We need 600 a year of the hollow shaft that carries a robot joint's motor magnets and drives its gear, at 2.4 N m and up to 3470 rpm. Distances run from the face of the gear's input hub, which has a 45 mm spigot and four M4 threads on a 71 mm circle. The magnet ring, bore 51 and outside 61.8, lies at 13 to 38 mm; a 30 x 42 x 7 bearing at 45 to 52; brake washers keyed 28.2 mm across from 52 to a 1.5 mm circlip at 58.3, which takes 560 N; and an encoder hub of 27 mm bore at 61.3 to 66.3. Inside turns a tube, 27 mm before its 25 x 32 x 4 bearing (clearance C4) at 32 to 36 and 22 beyond. Stator windings begin at 8.5 mm, outside 65 mm diameter. It reaches 90 °C, and must come off with its magnets on.

The shaft has to leave the gear with its magnets bonded on, so the screws must lie outside them. That gives an 80 mm rim, 4 mm thick, with four 4.5 mm holes. Button heads 2.2 mm high then pass 2.3 mm below the windings.

It is turned from 7075-T6, which keeps the inertia low. The wall under the magnets is 3 mm. The circlip groove leaves 2.3 mm over the 24 mm bore. Two flats 28 mm apart drive the brake washers; they leave 2 mm of wall, and 52 mm² of the groove's flank to carry 560 N, about 11 MPa.

The inner bearing's seat is 0.028 mm tight. Aluminium outgrows the steel ring by about 32 × 12e-6 = 0.00038 mm per degree, so with a ring of full size the grip lasts some 73 degrees, to 93 °C. A ring at its lower limit is 0.011 mm smaller and lets go at about 64 °C, so at 90 °C the seat can't do without its retaining compound. The seat's shoulder sets the bearing's depth, and the bore leaves 1 mm a side round the tube.

The model, in CadQuery:

```python
"""Motor shaft L."""

import cadquery as cq

PLAY, BEARING_GRIP, BEARING_SLIP = 0.02, 0.003, 0.006  # a side: off pilots, tight on a bearing's turning ring, and free on its other
LEAD = 0.5  # lead-in chamfers
CLEAR = {2.5: 2.9, 3: 3.4, 4: 4.5, 5: 5.5, 6: 6.6, 8: 9, 10: 11, 12: 13}
PLATE_T = 5
HUB_H = 2
RATCHET_T = 1.9
SHAFT_FLAT = 1
DISC_CONE = 0.2  # what is left of a disc spring's cone once it is fitted
RING_T = 2
RING_HUB = 3

# The large joint. Its axis is z, the cap is toward +z
out = 96  # to the shoulder that the output flange seats on
flange = 18.5  # from that output shoulder to the reducer
gear_length = 50  # strain wave unit
pcd, count, thread = 71, 4, 4  # shaft screws
rotor_bore, stack, end_winding = 51, 23, 5.5  # motor
bearing_bore = 30
tube_d = 22
steady_d, steady_width = 32, 4  # the tube's bearing in the motor shaft
steady_grip = 0.028  # the interference of its outer ring
washer = 0.91  # the brake's friction washers
disc_t, disc_count = 0.6, 4  # the brake's nested disc springs
clip_t, clip_groove = 1.5, 28.6  # DIN 471: thickness, groove
ring_z = 11.3  # the lower encoder ring above the bearing plate

face_z = flange - out  # the reducer's output face
back_z = face_z + gear_length
hub_z = back_z + 2 * thread  # where the motor shaft is screwed on
stack_z = hub_z + 2 * thread + end_winding + 0.5
plate_z = stack_z + stack + end_winding + 2.5
deck_z = plate_z + PLATE_T
steady_z = stack_z + stack - 1 - steady_width
ratchet_z = deck_z + HUB_H + washer
clip_z = ratchet_z + RATCHET_T + washer + DISC_CONE + disc_t * disc_count
ring_bore = bearing_bore - 3  # of the motor's encoder ring


def make_motor_shaft():
    """Its screws lie outside the magnets, so that it comes off with its rotor. Two flats drive the brake's washers.
    The tube's bearing is pressed in with retaining compound; the fit alone stays tight up to 93 C, and only with a full-size ring."""
    rotor, journal, bore = rotor_bore / 2 - PLAY, bearing_bore / 2 + BEARING_GRIP, tube_d / 2 + 1
    magnets, shoulder, deck = stack_z - 1 - hub_z, plate_z - hub_z, deck_z - hub_z
    end, rim, room = deck + ring_z, pcd / 2 + thread + 0.5, rotor_bore / 2 - 3
    groove, flank, root = clip_z - hub_z - 0.1, clip_z - hub_z + clip_t, clip_groove / 2
    step, nose, tip = magnets + stack + 3, ring_bore / 2 - BEARING_SLIP, end + RING_T + RING_HUB
    cup, low, high = (steady_d - steady_grip) / 2, steady_z - hub_z, steady_z + steady_width - hub_z
    profile = [
        (room + LEAD, 0), (rim, 0), (rim, thread), (rotor + 1, thread), (rotor + 1, magnets), (rotor, magnets),
        (rotor, step - LEAD), (rotor - LEAD, step), (journal + 1.5, step), (journal + 1.5, shoulder),
        (journal, shoulder), (journal, groove), (root, groove), (root, flank), (journal, flank),
        (journal, end - 0.3), (journal - 0.3, end), (nose, end), (nose, tip), (bore, tip),
        (bore, high + 0.5), (cup - 1, high + 0.5), (cup - 1, high), (cup, high), (cup, low + 0.3),
        (cup + 0.3, low), (room, low), (room, LEAD),
    ]
    shaft = cq.Workplane("XZ").polyline(profile).close().revolve(360, (0, 0, 0), (0, 1, 0))

    # What two flats, square to x, take off
    across, flat_z = bearing_bore - 2 * SHAFT_FLAT, deck + HUB_H - 0.3
    flats = (
        cq.Workplane("XY", origin=(0, 0, flat_z))
        .pushPoints([(across / 2 + 5, 0), (-across / 2 - 5, 0)])
        .rect(10, 40)
        .extrude(end - flat_z)
    )

    # Screw holes, half a step off the x axis
    holes = (
        cq.Workplane("XY")
        .polarArray(pcd / 2, 180 / count, 360, count)
        .circle(CLEAR[thread] / 2)
        .extrude(thread + 0.5)
    )
    return shaft.cut(flats).cut(holes)


result = make_motor_shaft()
```
